A quadcopter carries each of its four motors on an arm like this. Pilots will break them, so one pattern must serve every corner and come out without disturbing the rest. Distances run outward from the frame's centre.

- Motor axis at 79.8 mm; thrust 5.3 N upward.
- Motor base 16 mm across, four M2 screws on a 12 mm circle at 45° to the arm. Motors with a 9 mm circle should fit too. The turning 2 mm shaft ends flush with the base's underside.
- Two flat plates clamp the root, out to 29.5 mm, with one M3 screw at 24.5 mm.
- A central key has a flat at 7.95 mm and a finger 4 mm wide that ends at 12 mm.
- The neighbouring arms lie 75.8° and 104.2° away.
- Three 1.6 mm wires run along the top.
- Low mass matters. 400 a year.

One screw alone would let the arm swing, so the root is a fork: a 4.1 mm slot over the key's 4 mm finger. The slot is open inward, and the arm slides straight out once its screw is drawn. The outline is symmetrical, so it fits any corner.

The root begins at 8 mm and is 12 mm wide, close to the most that the neighbour at 75.8° allows. From there the arm tapers to 8.25 mm at the neck, as the bending moment falls, and widens to 16 mm under the motor.

It is routed from 3 mm phenolic laminate. At the screw hole, 5.3 N × 55.3 mm on a section of 8.8 × 3 mm gives 22 MPa, against about 100 MPa. The tip rises about 1.4 mm at full thrust, which is the price of a cheap sheet.

Four slots take both screw circles. A 4.5 mm hole keeps the shaft's end from rubbing. The top edges are chamfered 0.4 mm.

CAD program (OpenSCAD, mm):

```openscad
// Arm. Along x from the middle of the frame. One arm fits all four corners, and slides out once its one screw is drawn.

$fn = 96;

ARM_T = 3;
EDGE_BREAK = 0.4;
M2_CLEAR = 2.2;
M3_CLEAR = 3.2;
SLOT_PLAY = 0.1;  // in all across the key's finger, and again at its end
MOTOR_X = 49;
MOTOR_Y = 63;
ARM_REACH = norm([MOTOR_X, MOTOR_Y]);
ARM_SCREW_R = 24.5;
MOTOR_PCD = 12;  // 4 x M2 on 12
MOTOR_PCD_SMALL = 9;  // the slots also take 4 x M2 on 9
ARM_ROOT_R = 8;
KEY_FINGER_W = 4;
KEY_FINGER_R = 12;
ARM_HALF_ROOT = 6;
ARM_HALF_NECK = 4;
ARM_HALF_PAD = 8;
ARM_TAPER_FROM = 28;
ARM_NECK_AT = ARM_REACH - 14;
ARM_HALF = [
    [ARM_ROOT_R, ARM_HALF_ROOT, 1],
    [ARM_TAPER_FROM, ARM_HALF_ROOT, 20],
    [ARM_NECK_AT, ARM_HALF_NECK, 10],
    [ARM_REACH - 6, ARM_HALF_PAD, 5],
    [ARM_REACH + 9, ARM_HALF_PAD - 0.5, 3],
    [ARM_REACH + 18, 0, 3.5]
];
ARM_WINDOW = [
    [ARM_REACH + 6, 0, 1.2],
    [ARM_REACH + 9, 4.3, 1.2],
    [ARM_REACH + 13.5, 0, 1.2]
];
SHAFT_RELIEF_D = 4.5;
ARC_STEPS = 16;
eps = 0.01;

function unit(v) = v / norm(v);

// Points through clockwise corners [x, y, radius], each rounded by its radius, and all drawn in by inset.
function outline(corners, inset = 0) =
    let (n = len(corners), points = [for (c = corners) [c.x, c.y]])
    [for (k = [0 : n - 1])
        let (
            p = points[k],
            r = corners[k][2],
            a = unit(points[(k + n - 1) % n] - p),
            b = unit(points[(k + 1) % n] - p),
            half = acos(a * b) / 2,
            turn = sign(cross(-a, b)),  // 1 to the left (inner corner), -1 to the right (outer corner)
            centre = p + unit(a + b) * r / sin(half),
            from = atan2(-a.y, -a.x) - 90 * turn
        )
        for (i = [0 : ARC_STEPS])
            let (t = from + turn * (180 - 2 * half) * i / ARC_STEPS)
            centre + (r + turn * inset) * [cos(t), sin(t)]
    ];

function flipped(corners) =
    [for (i = [len(corners) - 1 : -1 : 0]) if (corners[i].y != 0)
        [corners[i].x, -corners[i].y, corners[i][2]]];

function both_halves(half) = concat(half, flipped(half));

MOTOR_SCREW_ANGLES = [45, 135, 225, 315];
ARM_OUTLINE = both_halves(concat([
    [KEY_FINGER_R + SLOT_PLAY, (KEY_FINGER_W + SLOT_PLAY) / 2, 1.5],
    [ARM_ROOT_R, (KEY_FINGER_W + SLOT_PLAY) / 2, 1.2]
], ARM_HALF));

// A plate with its top edge chamfered all round.
module plate(corners, height, edge) {
    layers = [[0, 0], [height - edge, 0], [height, edge]];  // [z, inset]
    rings = [for (l = layers) [for (p = outline(corners, l[1])) [p.x, p.y, l[0]]]];
    n = len(rings[0]);
    polyhedron(
        points = [for (ring = rings) each ring],
        faces = concat(
            [[for (i = [n - 1 : -1 : 0]) i]],
            [for (k = [0 : len(layers) - 2], i = [0 : n - 1])
                let (j = (i + 1) % n)
                [k * n + i, k * n + j, (k + 1) * n + j, (k + 1) * n + i]],
            [[for (i = [0 : n - 1]) (len(layers) - 1) * n + i]]
        ),
        convexity = 6
    );
}

module openings() {
    polygon(outline(both_halves(ARM_WINDOW)));
    translate([ARM_SCREW_R, 0])
        circle(d = M3_CLEAR);
    translate([ARM_REACH, 0]) {
        circle(d = SHAFT_RELIEF_D);
        for (angle = MOTOR_SCREW_ANGLES)
            rotate(angle)
                hull()
                    for (pcd = [MOTOR_PCD_SMALL, MOTOR_PCD])
                        translate([pcd / 2, 0])
                            circle(d = M2_CLEAR);
    }
}

module arm() {
    difference() {
        plate(ARM_OUTLINE, ARM_T, EDGE_BREAK);
        translate([0, 0, -eps])
            linear_extrude(ARM_T + 2 * eps, convexity = 6)
                openings();
    }
}

arm();
```
